Frame of a western spur: it grips the boot heel and carries a wheel and two strap hinges. x runs rearward from the arm tips, z up from the lower edge.

- Boot: 88.9 mm wide at x = 0, sides converging 8° each, back of 32 mm radius ending at x = 80. Band height 25.4 mm.
- Wheel: 29 mm across, 3 mm thick; axis crosswise at x = 125, z = 21.5, on a 4 mm headed pin, its length made to suit.
- Hinge on each arm: centred 22 mm from the tip, z = 19, rear 12° high. A 4 mm bar runs 2.26 mm outside the arm; its domed ends, 26 mm between centres, reach 1.2 mm into it. The swinging barrel is 16 mm long, 4.15 mm in radius. From its boot side rises the hanger, a plate as wide and 2 mm thick, to 26 mm above the bar's axis; it swings 95° inward, through the arm, and 158.5° outward.
- Loads: 150 N sideways on the wheel, 13.5 mm behind its axis; 150 N up each hinge.
- Boot side smooth. Sweat, rain, mud.
- 12,000 a year.

Band, shank and hinge recesses are one investment casting in 304-grade stainless, which leaves no joint at the root of the shank. The band is 3.5 mm thick, so 2.3 mm stays behind the 1.2 mm seats for the bars' ends; I want at least 1.8 mm in a casting. The seats are round troughs that centre the ends and take welds from outside.

Each barrel turns in a notch 17.5 mm wide, whose floor lies 0.45 mm below it.

The shank rises to the wheel and ends in a fork 12 mm across. A sawn 3.5 mm slot leaves cheeks of 4.25 mm, about 8 mm deep. Tied by the headed pin, they share the knock: 150 × 31.5 / (2 × 8 × 4.25² / 6) = 98 MPa, under half of yield. The slot's floor clears the wheel by 3.5 mm. The 4.1 mm pin hole is drilled through both cheeks in one pass.

CAD program (FreeCAD, mm):

```python
"""Body. The casting with its notches' edges broken, and its fork slit and drilled."""

import FreeCAD as App
import Part
from FreeCAD import Vector
from math import cos, degrees, dist, radians, sin, sqrt, tan

BAND_H = 25.4
BAND_T = 3.5
OPENING = 88.9  # fits a 3 1/2 in western boot heel
DEPTH = 80  # from the arm tips to the inside of the heel
HEEL_R = 32
SPLAY = 8  # each arm opens by this angle
FLANK_TURN = 27  # of the arc between arm and heel
TIP_R = 3
EDGE_R = 0.8
TUMBLED_R = 0.4  # on the notches' edges
SHANK_W = 12  # across the fork, whose cheeks bear a sideways knock on the rowel
ROOT_R = 9
BELLY_R = 1.3  # one radius all along, which leaves the pin's heads a flat seat
CREST = [(DEPTH + 1, BAND_H), (89.5, 24), (99, 27), (112, 30.5), (122.5, 28), (131, 22.5)]
BELLY = [(126, 15.5), (119, 20.5), (111.5, 22.5), (104, 19.5), (95, 10.5), (85, 0)]
NOSE_R, CHIN_R = 1.2, 2.5
PIVOT_X, PIVOT_Z = 125, 21.5
SLOT_W = 3.5
SLOT_REACH = 18  # from the pin to the slot's floor
SAW_D = 80  # the floor keeps the slitting saw's curve
PIN_HOLE = 4.1
HINGE_ALONG = 22  # from the arm's tip
HINGE_Z = 19
HINGE_TILT = 12
NOTCH_W = 17.5
NOTCH_FLOOR = 4.6  # below the bar's axis
NOTCH_R = 0.5
MOUTH_R = 1.2
STAPLE_SPAN = 26  # between the centres of its domed ends
SEAT_R, SEAT_DEPTH = 4, 1.2  # a round trough, which centres the ends and takes their welds
HEEL_X = DEPTH - HEEL_R
FLANK_R = HEEL_R + (OPENING / 2 * cos(radians(SPLAY)) - HEEL_X * sin(radians(SPLAY)) - HEEL_R) / (1 - cos(radians(FLANK_TURN)))


def arc(centre, start, end):
    """The shorter arc about a centre."""
    middle = (start - centre + end - centre).normalize() * (start - centre).Length
    return Part.Arc(start, centre + middle, end).toShape()


def arm_placement(side):
    """The outer face of an arm (side -1 or 1), from its tip's lower corner: z points outward, y up."""
    outward = Vector(sin(radians(SPLAY)), side * cos(radians(SPLAY)), 0)
    up = Vector(0, 0, 1)
    return App.Placement(
        Vector(0, side * OPENING / 2, 0) + outward * BAND_T,
        App.Rotation(up.cross(outward), up, outward, "ZXY"),
    )


def hinge_placement(side):
    """On an arm's outer face, at the middle of a staple's bar: x along the bar, y up the hanger, z outward."""
    return App.Placement(
        Vector(-side * HINGE_ALONG, HINGE_Z, 0), App.Rotation(Vector(0, 0, 1), -side * HINGE_TILT)
    )


def boot_line(offset_by):
    """Half of the band's plan, that far outside the boot: the ends of heel, flank and arm."""
    turn, splay = radians(90 - SPLAY - FLANK_TURN), radians(SPLAY)
    heel = Vector(HEEL_X + (HEEL_R + offset_by) * cos(turn), (HEEL_R + offset_by) * sin(turn), 0)
    flank = Vector(
        HEEL_X + (HEEL_R - FLANK_R) * cos(turn) + (FLANK_R + offset_by) * sin(splay),
        (HEEL_R - FLANK_R) * sin(turn) + (FLANK_R + offset_by) * cos(splay),
        0,
    )
    tip = Vector(offset_by * sin(splay), OPENING / 2 + offset_by * cos(splay), 0)
    return heel, flank, tip


def side_outline():
    """The casting's outline from the side, with its chin rounded."""
    crest = Part.BSplineCurve()
    crest.interpolate(
        Points=[Vector(x, 0, z) for x, z in CREST],
        InitialTangent=Vector(1, 0, 0),
        FinalTangent=Vector(1, 0, -0.8),
    )
    belly = Part.BSplineCurve()
    belly.interpolate(Points=[Vector(x, 0, z) for x, z in BELLY])
    belly_edge = belly.toShape()
    nose = Vector(CREST[-1][0], 0, CREST[-1][1])
    corner = Vector(BELLY[0][0], 0, BELLY[0][1])
    down = (corner - nose).normalize()
    inward = Vector(down.z, 0, -down.x)

    # the chin's centre lies CHIN_R inside both the belly and the line from the nose
    low, high = 0.0, dist(BELLY[0], BELLY[1])
    for _ in range(60):
        u = (low + high) / 2
        along = belly_edge.tangentAt(u)
        centre = belly_edge.valueAt(u) + Vector(along.z, 0, -along.x) * CHIN_R
        if (centre - corner).dot(inward) < CHIN_R:
            low = u
        else:
            high = u

    chin = centre - inward * CHIN_R
    band = [Vector(x, 0, z) for x, z in (BELLY[-1], (-1, 0), (-1, BAND_H), CREST[0])]
    return Part.Wire(
        [
            crest.toShape(),
            Part.makeLine(nose, chin),
            arc(centre, chin, belly_edge.valueAt(u)),
            belly.toShape(u, belly.LastParameter),
            *Part.makePolygon(band).Edges,
        ]
    )


def notch_outline(side):
    """The notch for a hanger, in the middle of the arm's thickness; it runs out above the band."""
    x = -side * HINGE_ALONG
    tilt = radians(-side * HINGE_TILT)
    tilted = hinge_placement(side)
    mouth = BAND_H + 0.2
    top = mouth + BAND_H

    def mouth_corner(across):
        up = (mouth - HINGE_Z - across * sin(tilt)) / cos(tilt)
        return tilted.multVec(Vector(across, up, 0))

    corners = [
        Vector(x - NOTCH_W, top, 0),
        Vector(x - NOTCH_W, mouth, 0),
        mouth_corner(-NOTCH_W / 2),
        tilted.multVec(Vector(-NOTCH_W / 2, -NOTCH_FLOOR, 0)),
        tilted.multVec(Vector(NOTCH_W / 2, -NOTCH_FLOOR, 0)),
        mouth_corner(NOTCH_W / 2),
        Vector(x + NOTCH_W, mouth, 0),
        Vector(x + NOTCH_W, top, 0),
    ]
    radii = [0, 0, MOUTH_R, NOTCH_R, NOTCH_R, MOUTH_R, 0, 0]

    edges, here = [], corners[-1]
    for i, (corner, radius) in enumerate(zip(corners, radii)):
        back = (corners[i - 1] - corner).normalize()
        ahead = (corners[(i + 1) % len(corners)] - corner).normalize()
        half = back.getAngle(ahead) / 2
        start = corner + back * (radius / tan(half))
        end = corner + ahead * (radius / tan(half))
        edges.append(Part.makeLine(here, start))
        if radius:
            centre = corner + (back + ahead).normalize() * (radius / sin(half))
            edges.append(arc(centre, start, end))
        here = end

    notch = Part.Face(Part.Wire(edges))
    notch.Placement = arm_placement(side) * App.Placement(Vector(0, 0, -BAND_T / 2), App.Rotation())
    return notch


def seat(side):
    """The trough for a staple."""
    end = STAPLE_SPAN / 2
    left, right = Vector(-end - SEAT_R, 0, 0), Vector(end + SEAT_R, 0, 0)
    upper_left, upper_right = Vector(-end, SEAT_R, 0), Vector(end, SEAT_R, 0)
    profile = Part.Wire(
        [
            arc(Vector(-end, 0, 0), left, upper_left),
            Part.makeLine(upper_left, upper_right),
            arc(Vector(end, 0, 0), upper_right, right),
            Part.makeLine(right, left),
        ]
    )
    trough = Part.Face(profile).revolve(Vector(0, 0, 0), Vector(1, 0, 0), 360)
    raised = App.Placement(Vector(0, 0, SEAT_R - SEAT_DEPTH), App.Rotation())
    trough.Placement = arm_placement(side) * hinge_placement(side) * raised
    return trough


def sharp_edges(part, angle=20):
    """The edges at which two faces turn by more than that angle."""
    faces = [(face, face.Edges) for face in part.Faces]

    def is_sharp(edge):
        middle = edge.valueAt(edge.getParameterByLength(edge.Length / 2))
        normals = [
            face.normalAt(*face.Surface.parameter(middle))
            for face, edges in faces
            if any(edge.isSame(e) for e in edges)
        ]
        return degrees(normals[0].getAngle(normals[-1])) > angle

    return [edge for edge in part.Edges if not edge.Degenerated and is_sharp(edge)]


def make_casting():
    """Heel band and shank, as cast in one."""
    end = CREST[-1][0] + 1
    heel_in, flank_in, tip_in = boot_line(0)
    heel_out, flank_out, tip_out = boot_line(BAND_T)
    heel_centre = Vector(HEEL_X, 0, 0)
    flank_centre = heel_centre + (heel_in - heel_centre) * (1 - FLANK_R / HEEL_R)

    # the shank's root runs tangentially into the heel
    outer_r = HEEL_R + BAND_T
    root_y = SHANK_W / 2 + ROOT_R
    root_x = HEEL_X + sqrt((outer_r + ROOT_R) ** 2 - root_y**2)
    root_centre = Vector(root_x, root_y, 0)
    share = outer_r / (outer_r + ROOT_R)
    root = heel_centre + (root_centre - heel_centre) * share

    def across(point):
        return Vector(point.x, -point.y, 0)

    shank = [
        Vector(root_x, -SHANK_W / 2, 0),
        Vector(end, -SHANK_W / 2, 0),
        Vector(end, SHANK_W / 2, 0),
        Vector(root_x, SHANK_W / 2, 0),
    ]
    outline = Part.Wire(
        [
            Part.makeLine(tip_in, flank_in),
            arc(flank_centre, flank_in, heel_in),
            arc(heel_centre, heel_in, across(heel_in)),
            arc(across(flank_centre), across(heel_in), across(flank_in)),
            Part.makeLine(across(flank_in), across(tip_in)),
            Part.makeLine(across(tip_in), across(tip_out)),
            Part.makeLine(across(tip_out), across(flank_out)),
            arc(across(flank_centre), across(flank_out), across(heel_out)),
            arc(heel_centre, across(heel_out), across(root)),
            arc(across(root_centre), across(root), shank[0]),
            *Part.makePolygon(shank).Edges,
            arc(root_centre, shank[-1], root),
            arc(heel_centre, root, heel_out),
            arc(flank_centre, heel_out, flank_out),
            Part.makeLine(flank_out, tip_out),
            Part.makeLine(tip_out, tip_in),
        ]
    )
    plan = Part.Face(outline).extrude(Vector(0, 0, 2 * BAND_H))
    profile = Part.Face(side_outline()).translated(Vector(0, OPENING, 0))
    casting = plan.common(profile.extrude(Vector(0, -2 * OPENING, 0)))

    tips = [e for e in casting.Edges if abs(e.CenterOfMass.x) < 1 and e.Length < BAND_T + 0.1]
    casting = casting.makeFillet(TIP_R, tips)
    on_belly = Part.Vertex(Vector(BELLY[3][0], 0, BELLY[3][1]))
    belly = [f for f in casting.Faces if f.distToShape(on_belly)[0] < 0.01][0]
    casting = casting.makeFillet(
        BELLY_R, [e for e in belly.Edges if abs(e.Vertexes[0].X - e.Vertexes[-1].X) > 0.01]
    )
    nose = [e for e in casting.Edges if all(v.X > CREST[-1][0] - 0.01 for v in e.Vertexes)]
    casting = casting.makeFillet(NOSE_R, nose)
    casting = casting.makeFillet(EDGE_R, sharp_edges(casting))

    for side in (-1, 1):  # the notches run straight across the spur, the way the die's slides draw
        notch = notch_outline(side).translated(Vector(0, -side * BAND_T, 0))
        casting = casting.cut(notch.extrude(Vector(0, side * 2 * BAND_T, 0))).cut(seat(side))
    return casting


casting = make_casting()
body = casting.makeFillet(TUMBLED_R, sharp_edges(casting, 60))
slot = Part.makeCylinder(
    SAW_D / 2,
    SLOT_W,
    Vector(PIVOT_X - SLOT_REACH + SAW_D / 2, -SLOT_W / 2, PIVOT_Z),
    Vector(0, 1, 0),
)
pin_hole = Part.makeCylinder(
    PIN_HOLE / 2, 2 * SHANK_W, Vector(PIVOT_X, -SHANK_W, PIVOT_Z), Vector(0, 1, 0)
)

result = body.cut(slot).cut(pin_hole)
Part.show(result)
```
